Design one contact to serve all 68 places of a data plug. We will use 13.6 million a year, so pennies matter.

It is pushed from behind into a plastic slot 0.45 mm wide and 0.25 mm deep, open outward except in its rear 2.4 mm, where it is closed and 0.27 mm high. The slot runs from 4.9 mm behind the panel face to 1.48 mm ahead, at some places 0.3 or 0.8 mm less. Beneath it, a channel 0.34 mm wide and 0.3 mm deep runs on past the front end. Neighbours are 0.8 mm away.

The port's sprung contact lands at the front and wipes along the outer face, so it must not lift or catch the end. At the rear, the inner face lies on a circuit board that slides in afterwards from behind; the board's edge stops 6.5 mm back, and the joint is soldered.

It carries up to 0.3 A, in dry rooms.

The spring is on the port's side, so this contact can be rigid. That allows brass C260, stamped from 0.25 mm strip in a progressive die, rather than a dearer spring alloy. The strip is nickel plated all over, then dipped in gold at the blade edge, for wear, and in tin at the tail edge, for soldering.

The blade is 0.42 mm wide, an easy fit in the slot. Two pairs of barbs, 0.5 mm across, bite 0.025 mm into each side. Behind the slot, a 0.58 mm shoulder gives the insertion tool something to push on, and still leaves 0.22 mm to the next contact.

The tip narrows to 0.3 mm and bends in by 30°, so it runs in the channel and ends under the plastic. The port's spring then meets no free edge. The tail's end bends out by 20°, to lead the board in.

The part in OpenSCAD (millimetres):

```openscad
// Contact. The tip is bent in, to lie under the plastic at the slot's front end; the tail's end is bent out, to lead the board in.

$fn = 96;

GAP = 0.1;
POCKET_Y = 4.9;
CONTACT_W = 0.42;
CONTACT_T = 0.25;
ROW_GAP = 1;

TIP_W = 0.3;
TIP_L = 0.6;
TIP_BEND = 30;
KNEE_Y = -1;
HEEL_Y = 9.7;
HEEL_L = 0.75;
HEEL_BEND = 20;

BARB_W = 0.5;
BARB_Y = 3;
BARB_L = 0.5;
SHOULDER_W = 0.58;
SHOULDER_L = 0.6;

// Bend radius 1.5 * CONTACT_T at mid-thickness
BEND_R = 1.5 * CONTACT_T;

// The flat contact's right edge from tip to tail: narrow tip, blade, two barbs, and the shoulder by which it is pushed in.
function contact_edge() =
    let (tip = TIP_W / 2, half = CONTACT_W / 2, shoulder = SHOULDER_W / 2, back = POCKET_Y + SHOULDER_L)
    [
        [tip, KNEE_Y - TIP_L],
        [tip, KNEE_Y + GAP],
        [half, KNEE_Y + GAP + TIP_W],
        [half, BARB_Y - BARB_L / 2],
        for (y = [BARB_Y, BARB_Y + BARB_L])
            each [[BARB_W / 2, y + BARB_L / 2], [half, y + BARB_L / 2 + GAP]],
        [half, POCKET_Y],
        [shoulder, POCKET_Y],
        [shoulder, back],
        [half, back],
        [half, HEEL_Y + HEEL_L]
    ];

// Top and bottom corners of the strip's end, a signed length from the bend at y.
function end_corners(y, length, bend) =
    let (
        end = [y + length * cos(bend), CONTACT_T / 2 + length * sin(bend)],
        d = CONTACT_T / 2 * [-sin(bend), cos(bend)]
    )
    [end + d, end - d];

// Points of an arc about c, from angle a to angle b.
function arc(c, r, a, b) =
    let (n = ceil(abs(b - a) * $fn / 360))
    [for (i = [0:n]) c + r * [cos(a + (b - a) * i / n), sin(a + (b - a) * i / n)]];

// The bent strip from the side, y to the right and z up.
module strip() {
    tip = end_corners(KNEE_Y, -TIP_L, TIP_BEND);
    tail = end_corners(HEEL_Y, HEEL_L, HEEL_BEND);
    knee = [KNEE_Y + BEND_R * tan(TIP_BEND / 2), CONTACT_T / 2 - BEND_R];
    heel = [HEEL_Y - BEND_R * tan(HEEL_BEND / 2), CONTACT_T / 2 + BEND_R];
    inner = BEND_R - CONTACT_T / 2;
    outer = BEND_R + CONTACT_T / 2;

    polygon([
        tip[0],
        each arc(knee, outer, 90 + TIP_BEND, 90),
        each arc(heel, inner, -90, -90 + HEEL_BEND),
        tail[0],
        tail[1],
        each arc(heel, outer, -90 + HEEL_BEND, -90),
        each arc(knee, inner, 90, 90 + TIP_BEND),
        tip[1]
    ]);
}

// The flat contact from above.
module outline() {
    edge = contact_edge();
    polygon([
        each edge,
        for (i = [len(edge) - 1:-1:0]) [-edge[i][0], edge[i][1]]
    ]);
}

module contact() {
    intersection() {
        rotate([90, 0, 90])
            linear_extrude(height = 2 * SHOULDER_W, center = true)
                strip();
        linear_extrude(height = 2 * ROW_GAP, center = true)
            outline();
    }
}

contact();
```
